Please design the first intermediate gear of a wheel drive. It turns on a fixed 2 mm steel pin, between thrust faces at heights 3.2 and 14.6 above the motor's face.

- The motor's acetal pinion is 14 mm away: 12 teeth, module 0.5, shifted +0.3, heights 2.6 to 7.9. The reduction here is 3.67.
- The next gear, also acetal, is 18 mm away: 48 teeth, module 0.6, shifted -0.3, heights 10 to 14. The reduction there is 4.
- That gear's own pinion, 11.7 across, fills heights 2.6 to 10 on the same axis.

Pressure angle is 20 degrees, teeth straight. The gear runs at about 1,400 rpm with 8 mN m, and 33 mN m at a jam. It is greased, in a closed case, and should be quiet. Each robot has two, so 200,000 a year.

The centre distances fix the teeth: 44 of module 0.5 toward the motor, 12 of module 0.6 toward the next gear. Both neighbours are acetal, so this gear is PA6; unlike plastics wear less on each other. Wheel and pinion are moulded as one piece, which saves a joint that could slip.

The wheel is 4 mm wide, from 3.4 to 7.4. The pinion runs on to 14.4, which leaves 0.2 mm of end play at each side. The wheel's tip radius of 11.35 passes the next gear's pinion with 0.8 mm to spare.

At a jam the pinion's teeth carry 33 / 3.6 = 9 N over 4 mm of contact, about 15 MPa, which leaves a margin even in moist nylon. The 12-tooth pinion is shifted +0.3, which thickens its roots, and the wheel -0.3 to match its mate.

The wheel is cored to a 2 mm web between hub and rim, so it shrinks evenly and stays round. The bore is 2.15, free on the pin.

The model, in CadQuery:

```python
"""First gear."""

import math
import cadquery as cq

DRAFT = 1
WHEEL_STAGES = [(0.5, 12, 44), (0.6, 12, 48), (0.8, 12, 46)]  # module, pinion, wheel; straight teeth throughout
SHIFT = 0.3


def polar(r, angle, centre=(0, 0)):
    return (centre[0] + r * math.cos(math.radians(angle)), centre[1] + r * math.sin(math.radians(angle)))


def teeth(module, count, shift, gap_first, z0, z1):
    """Involute teeth of 20 degrees, with 0.16 modules of backlash in a pair; a tooth, or a gap, lies on +x."""
    pitch, pressure = module * count / 2, math.radians(20)
    base, tip, root = pitch * math.cos(pressure), pitch + module * (1 + shift), pitch - module * (1.25 - shift)
    involute = lambda r: math.tan(a := math.acos(min(base / r, 1))) - a
    half = lambda r: math.degrees((math.pi / 2 + 2 * shift * math.tan(pressure) - 0.08) / count + involute(pitch) - involute(r))
    low = max(root, base)
    radii = (root, 0.55 * low + 0.45 * tip, tip)
    profile = cq.Workplane("XY", origin=(0, 0, z0))
    for k in range(count):
        middle = (k + 0.5 * gap_first) * 360 / count
        rise, fall = ([polar(r, middle + side * half(r)) for r in radii] for side in (-1, 1))
        profile = profile.moveTo(*rise[0]) if k == 0 else profile.lineTo(*rise[0])
        profile = profile.threePointArc(rise[1], rise[2]).lineTo(*fall[2]).threePointArc(fall[1], fall[0])
    return profile.close().extrude(z1 - z0)


def pocket(outer, inner, z0, z1, draft=DRAFT):
    """A ring from z0, where it has its size, to z1, narrowing by the draft."""
    inset = abs(z1 - z0) * math.tan(math.radians(draft))
    return (
        cq.Workplane("XZ")
        .polyline([(inner / 2, z0), (outer / 2, z0), (outer / 2 - inset, z1), (inner / 2 + inset, z1)])
        .close()
        .revolve(360, (0, 0, 0), (0, 1, 0))
    )


def pinion(stage, z0, z1):
    return teeth(stage[0], stage[1], SHIFT, False, z0, z1)


def gear_wheel(stage, z0, z1, hub):
    """A wheel, cored to a web of 2 between hub and rim."""
    module, _, count = stage
    core = module * (count - 3.1) - 3.6
    return (
        teeth(module, count, -SHIFT, True, z0, z1)
        .cut(pocket(core, hub, z0, (z0 + z1) / 2 - 1))
        .cut(pocket(core, hub, z1, (z0 + z1) / 2 + 1))
    )


result = (
    gear_wheel(WHEEL_STAGES[0], 3.4, 7.4, 9)
    .union(pinion(WHEEL_STAGES[1], 7.4, 14.4))
    .cut(cq.Workplane("XY", origin=(0, 0, 3.4)).circle(2.15 / 2).extrude(11))
)
```
